- Locks a sliding carriage to its rail; a user draws it with a knob.
- Datum: the front face of the carriage tube, distances forward.
- Carriage tube: 3 mm wall, 10.5 mm hole. Rail: face at −6.35 mm, 3 mm wall, 12 mm holes.
- In front is a housing with a 15 mm bore. It is closed by a cap with its inner face at +22 mm, its outer face at +44 mm and a 10.2 mm hole.
- Spring: 14 mm outside, 11.8 mm inside, 18 mm long when locked. It presses on the plunger with 15 N, and with 29 N after 8 mm of travel, which must be the limit.
- Knob: M8 thread, 18 mm deep; its rear face must stay 0.5 mm clear of the cap.
- The carriage loads the lock sideways with 350 N, and may drop past several holes before it catches.
- 800 a year; indoors.

A falling carriage gives the nose little time to enter a hole. I make the nose 10 mm for the 12 mm hole and leave its end square, with only a 0.3 mm chamfer, so that it drops in early. It still can't catch a carriage that has dropped past several holes. After three, 192 mm, a freely falling carriage does 1.9 m/s and leaves the nose 1.2 ms over the hole. In that time the spring, which gives 25 N while the nose rides on the rail, 6 mm drawn, pushes plunger and knob, 0.12 kg, only 0.15 mm in, and the chamfer throws the nose out again; about 1.4 m/s is the limit. A slimmer nose is no cure: at 8 mm it would get 0.5 mm in and catch, but a catch at 1.9 m/s would bend even the 10 mm nose, and a thicker one gets in less. So the need to catch after several holes stays unmet. I ask the knob's designer for a 35 mm label on its front face: hold the carriage before you draw the lock. That makes a long drop rarer, but doesn't stop one. The lead engineer must choose: accept the miss with this label, or have the carriage's liners brake it with at least 30 N, its own weight, so that it stays where it is let go; the user then pushes it up with some 60 N.

The resting load is light: 350 N on 78.5 mm² is 4.5 MPa in shear, and over the 6.35 mm between the middles of the two walls it bends the nose with 23 MPa. A catch is harder. At 1.4 m/s a carriage of some 3 kg brings 2.9 J; if the parts give 0.5 mm, that is 5.9 kN on average and about twice that at the peak, or 760 MPa in bending. Cold-drawn free-cutting steel yields at about 400 MPa, so a nose of it would bend. I make the plunger of 42CrMo4 instead, quenched and tempered, which yields at about 900 MPa in a 16 mm bar. At 1.9 m/s the same sum gives 5.4 J and some 1,400 MPa, which would bend this steel too. A drop trial must show that the nose stays straight.

The nose reaches 6 mm into the rail, and an 8 mm draw leaves it 2 mm clear. A 14.5 mm collar, 4 mm thick, rests on the carriage and carries the spring. In front of it a shoulder, 11.4 mm thick and 10 mm long, centres the spring and meets the cap after 8 mm, so the spring is never crushed.

The shank steps from 10 to 8 mm at 44.5 mm from the carriage. The knob screws home on that step, and a relief groove behind the thread lets it seat. The piece is turned from bar that is already quenched and tempered, then zinc-plated, and baked straight after plating, or hydrogen may make it brittle.

CAD program (FreeCAD, mm):

```python
"""Plunger. The spring presses its collar on the carriage tube (SLEEVE); pulled, its shoulder meets the cap.

z points forward from the collar's front face, which lies 4 mm in front of the carriage tube when locked.
Made of 42CrMo4, quenched and tempered, and baked straight after zinc-plating.
"""

import FreeCAD as App
import Part
from FreeCAD import Vector

M8 = 8
RAIL = 38.1
SLEEVE = 50.8
BARREL_L = 40
CAP_H = 4
CAP_THREAD = 18
RELIEF_W = 1.5
PLUNGER_D, NOSE_EDGE, NOSE_IN = 10, 0.3, 6  # slim and square-ended, so that it can still enter a hole if the carriage slips slowly, below about 1.4 m/s
COLLAR_D, COLLAR_L, SHOULDER, LOCK_STROKE = 14.5, 4, 11.4, 8
SPRING_L = BARREL_L - CAP_THREAD - COLLAR_L
KNOB_THREAD = 15
KNOB_RELIEF_D = 6.2
KNOB_GAP = 0.5
SPRING_AT, CAP_AT = SLEEVE / 2 + COLLAR_L, SLEEVE / 2 + BARREL_L
KNOB_AT = CAP_AT + CAP_H + KNOB_GAP
PLUNGER_BODY, PLUNGER_STEM = SPRING_AT - RAIL / 2 + NOSE_IN, KNOB_AT + KNOB_THREAD - SPRING_AT


def boss(d, z0, z1):
    return Part.makeCylinder(d / 2, z1 - z0, Vector(0, 0, z0))


def ring(outer, inner, length):
    return Part.makeCylinder(outer / 2, length).cut(Part.makeCylinder(inner / 2, length))


def plunger_blank():
    blank = boss(PLUNGER_D, -PLUNGER_BODY, PLUNGER_STEM - KNOB_THREAD).multiFuse([
        boss(COLLAR_D, -COLLAR_L, 0),
        boss(SHOULDER, 0, SPRING_L - LOCK_STROKE),
        boss(M8, 0, PLUNGER_STEM),
    ]).removeSplitter()
    nose = min(blank.Faces, key=lambda f: f.CenterOfMass.z)
    blank = blank.makeChamfer(NOSE_EDGE, nose.Edges)
    end = max(blank.Faces, key=lambda f: f.CenterOfMass.z)
    return blank.makeChamfer(1, end.Edges)


result = plunger_blank().cut(
    ring(PLUNGER_D, KNOB_RELIEF_D, RELIEF_W).translated(Vector(0, 0, PLUNGER_STEM - KNOB_THREAD))
).removeSplitter()
Part.show(result)
```
